This body joins oil case, pump unit and motor of a bench vacuum pump. Millimetres: x back from the case joint, y left seen from the front, z up from the bench.

Positions y/z:
- Case, x=0, 140 wide: M5×16 screws from behind, motor fitted, ±64/47.5 and ±64/129; 2.5 cord round 117×150, centre 0/99.
- Pump, ⌀87.92, axis 0/85, seat x=2: M6 ±31.5/79; inlet 22.5/98; ballast −21.7/88.8; coupling oil −12.7/124.
- Seal sleeve, x=20: flange ⌀55×5, nose ⌀33.96×6, three M4 on radius 22, one on top.
- Motor, 5.7 kg, fins ⌀149, x=53: spigot ⌀116×3, M5 at 0/17 and ±58/120.5.

Positions x/y:
- Top, z=177: ⌀18 stubs, ⌀28×3 collars, 20/±46, four M4 each, ±11.5/±15 around; handle M6 20/±23, lifting 530 N.
- Below: M6 feet 84/±51, z=15; drip tray M4 24/±25, z=16.

The ⌀20 coupling needs a half-full oil bath. Inlet 0.3 mbar, oil 90 °C. 2,000 yearly.

The case screws go in from behind with the motor fitted. A screw is 21 mm long with its head, so I leave a waist of 39 mm between the front wall and the motor flange and put them in sideways. No straight-drawing die releases a waist. I therefore gravity die-cast the body in A356 round a sand core, then mill, drill and paint it.

The front wall is 9 mm thick and the finned bell about 5 mm. A recess 88 mm across centres the pump unit with 0.08 mm of play. The joint groove is 1.9 mm deep and squeezes the 2.5 mm cord by 0.6 mm.

Slanted drillings, 10 mm for the inlet and 8 mm for the ballast, run inside ribs from the top to the pump's ports, so no pipes are needed. A 5 mm channel feeds oil to the 22 mm coupling room. The way out rises to about 4 mm above the axis, which keeps the room half full. A 5 mm hole at the bell's lowest place drips seepage on the tray.

The model, in FreeCAD:

```python
"""Centre housing."""

import FreeCAD as App
import Part
from FreeCAD import Vector
from math import cos, radians, sin, tan

AXIS = 85
HALF_W, BOTTOM, TOP, DECK = 70, 24.5, 185, 177  # the deck is the housing's milled top
PLINTH_Z, RAIL_Y, RAIL_W = 12.5, 51, 16
FOOT_D, FOOT_H, FOOT_X, RAIL_END = 20, 15, 84, 94
CASE_SCREWS = [(s * 64, z) for z in (47.5, 129) for s in (1, -1)]
CASE_SCREW_X = 5
WALL_T, DECK_L, DECK_UNDER, HOUSING_DRAFT = 9, 38, 164, 1.5
BELL_R, BELL_END, FLANGE_R, FLANGE_T, SPIGOT_D, SPIGOT_L = (58, 61.5), 53, 70, 5, 116, 3
HUB_D, HUB_L, COUPLING_ROOM = 80, 20, 22
TIE_R, TIE_ANGLES, LUG_X = 68, (31.5, 148.5, 270), 39
PORT_X, PORT_Y, HANDLE_SCREW_Y = 20, 46, 23
UNIT_SEAT, WEEP_X, WEEP_GUTTER = 2, 34.5, 16  # a recess centres the pump unit
STUB_D = 18
STUB_SEAT = 8
COLLAR_D = 28
COLLAR_SINK = 2.9
FORK_SCREWS = [(u, v) for u in (-11.5, 11.5) for v in (-15, 15)]
INLET_DRILL, BALLAST_DRILL, DRILL_END_X = 10, 8, 10
CASE_SEAL, CASE_SEAL_Z, CASE_GROOVE = (117, 150, 8), 99, (3.3, 1.9)
GROOVE_W, GROOVE_DEPTH = 2.6, 1.5  # for O-rings of 2 mm cord
TRAY_X = 24
TRAY_Y = 25
TRAY_Z = 16
UNIT_D = 88
UNIT_SCREWS = [(-31.5, -6), (31.5, -6)]
SLEEVE_D = 55
SLEEVE_NOSE = 34
SLEEVE_NOSE_L = 6
SLEEVE_MOUTH = 35.4
CHANNEL_W = 5
CHANNEL_DEPTH = 3
OIL_GROOVE = 2.5
SCREW_RING = 8
BALL_PORT = 4
FIN_R = 74.5
PITCH = {4: 0.7, 5: 0.8, 6: 1, 8: 1.25}
CORE = {4: 3.3, 5: 4.2, 6: 5, 8: 6.8}
UP = Vector(0, 0, 1)
DOWN = Vector(0, 0, -1)
BACK = Vector(1, 0, 0)
FORTH = Vector(-1, 0, 0)


def polar(r, angle):
    return r * cos(radians(angle)), r * sin(radians(angle))


def slope(angle):
    return tan(radians(angle))


INLET_PORT, BALLAST_PORT = polar(26, 150), polar(22, 10)
SLEEVE_SCREWS = [polar(22, a) for a in (90, 210, 330)]
COUPLING_FEED = [polar(r, 72) for r in (COUPLING_ROOM / 2 - 3, UNIT_D / 2 - 3)]
COUPLING_SPILL = [polar(r, 175) for r in (COUPLING_ROOM / 2 - 2, UNIT_D / 2 + 4)]
TIES = [polar(TIE_R, a) for a in TIE_ANGLES]
DRILLINGS = [(d, Vector(PORT_X, y, DECK - STUB_SEAT), Vector(DRILL_END_X, -u, AXIS + v))
             for d, y, (u, v) in ((INLET_DRILL, PORT_Y, INLET_PORT), (BALLAST_DRILL, -PORT_Y, BALLAST_PORT))]
WEEP_GUTTER_AT = Vector(WEEP_X - 3, 0, AXIS - (SPIGOT_D + 1 - WEEP_GUTTER) / 2)


def at_x(spots, x, lift=0):
    return [Vector(x, u, v + lift) for u, v in spots]


def mirrored(half):
    return [*half, *[(-u, v) for u, v in reversed(half) if u]]


def turned(*profile):
    """The outline (r, x) revolved about the housing's axis."""
    points = [Vector(x, r, AXIS) for r, x in profile]
    return Part.Face(Part.makePolygon(points + points[:1])).revolve(Vector(0, 0, AXIS), BACK, 360)


def corners(points):
    """Each point with the directions to the one before and the one after."""
    return [(p, (a - p).normalize(), (b - p).normalize())
            for a, p, b in zip(points[-1:] + points[:-1], points, points[1:] + points[:1])]


def rounded(points, radius):
    """A closed wire through the points with rounded corners."""
    arcs = []
    for p, back, ahead in corners(points):
        half = back.getAngle(ahead) / 2
        reach = radius / tan(half)
        middle = (back + ahead).normalize() * (radius / sin(half) - radius)
        arcs.append((p + back * reach, p + middle, p + ahead * reach))
    edges = []
    for arc, following in zip(arcs, arcs[1:] + arcs[:1]):
        edges += [Part.Arc(*arc).toShape(), Part.makeLine(arc[2], following[0])]
    return Part.Wire(edges)


def prism(outline, length, draft=0, radius=0):
    """The anticlockwise outline (y, z) drawn along X; it narrows by the draft."""
    inset = length * slope(draft)
    near = at_x(outline, 0)
    far = [p + BACK * length + BACK.cross(ahead - back) * (inset / (1 - back.dot(ahead)))
           for p, back, ahead in corners(near)]
    if radius:
        return Part.makeLoft([rounded(near, radius), rounded(far, radius - inset)], True, True)
    sides = zip(near, near[1:] + near[:1], far[1:] + far[:1], far)
    faces = [Part.Face(Part.makePolygon([*side, side[0]])) for side in (near, far, *sides)]
    return Part.makeSolid(Part.makeShell(faces))


def oblong(w, h, u=0, v=0):
    return [(u - w / 2, v - h / 2), (u + w / 2, v - h / 2), (u + w / 2, v + h / 2), (u - w / 2, v + h / 2)]


def lofted(*sections, radius):
    """A ruled body through outlines (x, [(y, z), ...])."""
    return Part.makeLoft([rounded(at_x(outline, x), radius) for x, outline in sections], True, True)


def holes(spots, way, d, depth, draft=0):
    if draft:
        return [Part.makeCone(d / 2, d / 2 - depth * slope(draft), depth, spot, way) for spot in spots]
    return [Part.makeCylinder(d / 2, depth, spot, way) for spot in spots]


def drilled(spot, way, d, depth):
    """A drilling whose point ends in another one."""
    return holes([spot], way, d, depth) + [Part.makeCone(d / 2, 0, 0.3 * d, spot + way * depth, way)]


def tapped(spots, way, d, depth):
    return holes(spots, way, d, depth) + holes(spots, way, CORE[d], depth + 3 * PITCH[d])


def ring_groove(spot, way, bore):
    outside = Part.makeCylinder((bore + 2 + GROOVE_W) / 2, GROOVE_DEPTH, spot, way)
    return outside.cut(Part.makeCylinder((bore + 2 - GROOVE_W) / 2, GROOVE_DEPTH, spot, way))


def oil_groove(x, path, depth, width=OIL_GROOVE):
    """A slot from x into the housing; its path is seen from the pump."""
    a, b = [Vector(x, -u, AXIS + v) for u, v in path]
    along = (b - a).normalize() * (width / 2)
    across = along.cross(BACK)
    slot = Part.Wire([
        Part.makeLine(a + across, b + across),
        Part.Arc(b + across, b + along, b - across).toShape(),
        Part.makeLine(b - across, a - across),
        Part.Arc(a - across, a - along, a + across).toShape(),
    ])
    return Part.Face(slot).extrude(BACK * depth)


JOINT = [(RAIL_Y + RAIL_W / 2, PLINTH_Z), (RAIL_Y + RAIL_W / 2, BOTTOM), (HALF_W - 5, BOTTOM), (HALF_W, BOTTOM + 6)]
SHOULDER = (HALF_W, DECK + 2)


def foot_seats(x):
    """Both rails are milled flat and tapped for a foot."""
    feet = [Vector(x, s * RAIL_Y, FOOT_H) for s in (1, -1)]
    w, h = FOOT_D + 2, RAIL_W + 2
    seats = [Part.makeBox(w, h, FOOT_H, Vector(foot.x - w / 2, foot.y - h / 2, 0)) for foot in feet]
    return seats + tapped(feet, UP, 6, 8)


def wall_and_deck():
    """The drafted outline, cut to the side view of wall and deck."""
    y, r = -HALF_W - 1, 3
    under = slope(HOUSING_DRAFT)
    middle = Vector(DECK_L - r, y, DECK_UNDER + (DECK_L - r) * under + r / cos(radians(HOUSING_DRAFT)))
    arc = [middle + Vector(r * cos(radians(a)), 0, r * sin(radians(a)))
           for a in (HOUSING_DRAFT - 90, HOUSING_DRAFT / 2 - 45, 0)]
    lines = Part.makePolygon([arc[2], Vector(DECK_L, y, TOP), Vector(-1, y, TOP), Vector(-1, y, 0),
                              Vector(WALL_T, y, 0), Vector(WALL_T, y, DECK_UNDER + WALL_T * under), arc[0]])
    side = Part.Face(Part.Wire([*lines.Edges, Part.Arc(*arc).toShape()]))
    body = prism(mirrored(JOINT + [SHOULDER]), DECK_L + 1, HOUSING_DRAFT)
    return body.common(side.extrude(Vector(0, -2 * y, 0)))


def housing_casting():
    """The gravity die casting."""
    neck, axis = BELL_END - FLANGE_T, Vector(0, 0, AXIS)
    motor = holes([Vector(neck, 0, AXIS)], BACK, 2 * FIN_R + 2, RAIL_END, -1)[0]  # the rails clear the motor's fins
    rails = [prism(oblong(RAIL_W, 19, s * RAIL_Y, PLINTH_Z + 9.5), RAIL_END, 1).cut(motor) for s in (1, -1)]
    ribs = []
    for d, top, port in DRILLINGS:  # ribs that carry the drillings
        w = d / 2 + 5
        rib = [(port.y - w, port.z), (port.y + w, port.z), (top.y + w, top.z), (top.y - w, top.z)]
        ribs.append(prism(rib, PORT_X + w - 2, 2, 3))
    casting = wall_and_deck().multiFuse(rails).removeSplitter()
    casting = casting.multiFuse(ribs).removeSplitter()

    # the seams of bell and hub lie under a fin and a rib
    bell = turned((53, WALL_T), (BELL_R[0], WALL_T), (BELL_R[1], neck), (FLANGE_R - 1, neck), (FLANGE_R, neck + 1),
                  (FLANGE_R - 0.15, BELL_END), (56.5, BELL_END)).rotated(axis, BACK, -32)
    hub_l = HUB_L - WALL_T
    hub = Part.makeCone(HUB_D / 2, HUB_D / 2 - hub_l * slope(5), hub_l, Vector(WALL_T, 0, AXIS), BACK)
    hub = hub.rotated(axis, BACK, -45)
    casting = casting.fuse(bell).removeSplitter()

    fin = lofted((WALL_T, oblong(9, 2.8, BELL_R[0] + 0.5, AXIS)), (neck, oblong(9, 3.4, BELL_R[1], AXIS)), radius=1.2)
    fins = [fin.rotated(axis, BACK, a) for k in range(-5, 5) if k != 3 for a in (10 * k - 2, 182 - 10 * k)]
    casting = casting.multiFuse(fins).removeSplitter()
    lug = lofted((LUG_X, oblong(16, 10.4, TIE_R - 2.7, AXIS)), (BELL_END, oblong(16.3, 11, TIE_R - 2.5, AXIS)),
                 radius=4.8)
    casting = casting.multiFuse([lug.rotated(axis, BACK, a) for a in TIE_ANGLES]).removeSplitter()
    for tool in holes(at_x(CASE_SCREWS[:2], neck), BACK, 16, FLANGE_T, -2):  # the counterbore reaches the lower case screws
        casting = casting.cut(tool)
    bosses = [Part.makeCone(5, 5 + 17 * slope(2), 17, Vector(TRAY_X, s * TRAY_Y, TRAY_Z), UP) for s in (1, -1)]
    return casting.multiFuse([hub, *bosses]).removeSplitter()


centre, seats = Vector(0, 0, AXIS), [Vector(PORT_X, s * PORT_Y, DECK) for s in (1, -1)]
inlet, ballast = [Vector(UNIT_SEAT, port.y, port.z) for _, _, port in DRILLINGS]
hub_end = Vector(HUB_L, 0, AXIS)

tools = [Part.makeBox(DECK_L + 10, 2 * HALF_W + 10, TOP - DECK, Vector(-5, -HALF_W - 5, DECK))]

# pump side
outside, inside = [
    Part.Face(rounded(at_x(oblong(CASE_SEAL[0] + grow, CASE_SEAL[1] + grow, 0, CASE_SEAL_Z), 0),
                      CASE_SEAL[2] + grow / 2)).extrude(BACK * CASE_GROOVE[1])
    for grow in (CASE_GROOVE[0], -CASE_GROOVE[0])
]
tools.append(outside.cut(inside))
tools += holes([centre], BACK, UNIT_D, UNIT_SEAT)
for spot, bore in ((inlet, 13), (ballast, 9), *[(p, SCREW_RING) for p in at_x(UNIT_SCREWS, UNIT_SEAT, AXIS)]):
    tools.append(ring_groove(spot, BACK, bore))
tools.append(oil_groove(UNIT_SEAT, COUPLING_FEED, CHANNEL_DEPTH, CHANNEL_W))
tools.append(oil_groove(0, COUPLING_SPILL, UNIT_SEAT + CHANNEL_DEPTH))
tools += holes([centre], BACK, COUPLING_ROOM, HUB_L)
tools += drilled(inlet, BACK, INLET_DRILL, DRILL_END_X - UNIT_SEAT + 3)
tools += holes([ballast], BACK, BALL_PORT, DRILL_END_X - UNIT_SEAT)
tools += holes(at_x(CASE_SCREWS, 0), BACK, 5.5, WALL_T)
tools += holes(at_x(CASE_SCREWS, CASE_SCREW_X), BACK, 9, WALL_T)
tools += tapped(at_x(UNIT_SCREWS, UNIT_SEAT, AXIS), BACK, 6, 12)

# motor side
tools += holes([Vector(BELL_END, 0, AXIS)], FORTH, SPIGOT_D, SPIGOT_L + 0.5)
tools += holes([hub_end], BACK, SLEEVE_D + 1, 12)
tools += holes([hub_end], FORTH, SLEEVE_NOSE, SLEEVE_NOSE_L + 0.5)
tools += holes([hub_end], FORTH, SLEEVE_MOUTH, 2, 30)  # leads the O-ring in
tools += tapped(at_x(SLEEVE_SCREWS, HUB_L, AXIS), FORTH, 4, 9)
tools += holes(at_x(TIES, LUG_X, AXIS), BACK, 5, BELL_END - LUG_X)

# deck and underside
tools += holes(seats, DOWN, COLLAR_D, COLLAR_SINK)
tools += holes(seats, DOWN, STUB_D + 2 * GROOVE_W, COLLAR_SINK + GROOVE_DEPTH)
tools += tapped([seat + Vector(u, v, 0) for seat in seats for u, v in FORK_SCREWS], DOWN, 4, 8)
tools += holes(seats, DOWN, STUB_D, STUB_SEAT)
for d, top, port in DRILLINGS:
    way = (port - top).normalize()
    tools += drilled(top - way * 2, way, d, (port - top).Length + 4)
tools += holes([Vector(PORT_X, s * HANDLE_SCREW_Y, DECK) for s in (1, -1)], DOWN, 6, DECK - DECK_UNDER)
tools += tapped([Vector(TRAY_X, s * TRAY_Y, TRAY_Z) for s in (1, -1)], UP, 4, 10.5)
tools += holes([WEEP_GUTTER_AT], BACK, WEEP_GUTTER, BELL_END - WEEP_GUTTER_AT.x)
tools += holes([Vector(WEEP_X, 0, TRAY_Z)], UP, 5, 18)  # from the bell's lowest place seepage drips on the tray
tools += foot_seats(FOOT_X)

housing = housing_casting()
for tool in tools:
    housing = housing.cut(tool)

result = housing.removeSplitter()
Part.show(result)
```
